Without a guide, the round spindle of a dial indicator would turn and its rack would leave the pinion. This pin sticks out sideways from the spindle and slides in a fixed slot. Distances are from the spindle's axis.

- Spindle: 4 mm, with a tapped M2 hole through it and a flat at 1.5 mm, 4 mm long and 2.6 mm wide.
- Slotted plate: faces at 11.5 and 12.7 mm; slot 2.0 mm wide, along the spindle, open at one end. Play of 0.02 mm is wanted.
- Stroke 1.3 mm.
- The pin enters by the slot's open end and is then screwed home. Only its side can be reached with a tool.
- A screw head, fitted after the pin, begins at 13.5 mm; around the pin there is 2.2 mm of radius.
- Changing contact points twists the spindle with 0.1 N m.
- 8,000 a year, in a dry workshop.

Since a tool reaches only the side, the pin's inner part is a hexagon, 3 mm across flats, and the whole pin is turned from hexagon bar. The hexagon is 6 mm long and ends 4 mm short of the plate. The 3.3 mm stud can therefore be backed right out of the spindle before the hexagon meets the plate.

Beyond it the pin is 1.98 mm round, for 0.02 mm of play in the slot. It ends at 13.0 mm, so its lead-in lies past the plate and the full diameter fills the slot.

The twist gives 100 N mm / 12.1 mm = 8.3 N at the plate. Where the round part leaves the hexagon, 4.6 mm away, that is 50 MPa, well within 303 stainless. A relief behind the M2 thread lets the hexagon's end seat hard on the flat, so the shoulder and not the thin neck resists the bending.

The model, in CadQuery:

```python
"""Guide pin. z = 0 lies on the spindle's flat, 1.5 mm from the spindle's axis, and z runs outward to the slotted plate."""

import math

import cadquery as cq

RUN = 0.02  # play of the pin in the slot
LEAD = 0.2  # lead-in at the pin's outer end
M2 = 2
RELIEF_W = 1
GUIDE_STUD, GUIDE_NECK, GUIDE_HEX, GUIDE_HEX_LENGTH, GUIDE_PIN_LENGTH = 3.3, 0.25, 3, 6, 11.5
SLOT_W = 2

stud_r = M2 / 2
neck_r = stud_r - GUIDE_NECK
pin_r = (SLOT_W - RUN) / 2

GUIDE_PIN_PROFILE = [
    (0, -GUIDE_STUD),
    (neck_r, -GUIDE_STUD),
    (stud_r, GUIDE_NECK - GUIDE_STUD),
    (stud_r, -RELIEF_W),
    (neck_r, -RELIEF_W),
    (neck_r, 0),
    (pin_r, 0),
    (pin_r, GUIDE_PIN_LENGTH - LEAD),
    (pin_r - LEAD / 2, GUIDE_PIN_LENGTH),
    (0, GUIDE_PIN_LENGTH),
]

pin = cq.Workplane("XZ").polyline(GUIDE_PIN_PROFILE).close().revolve(360, (0, 0, 0), (0, 1, 0))

hexagon = cq.Workplane("XY").polygon(6, GUIDE_HEX / math.cos(math.pi / 6)).extrude(GUIDE_HEX_LENGTH)

result = pin.union(hexagon)
```
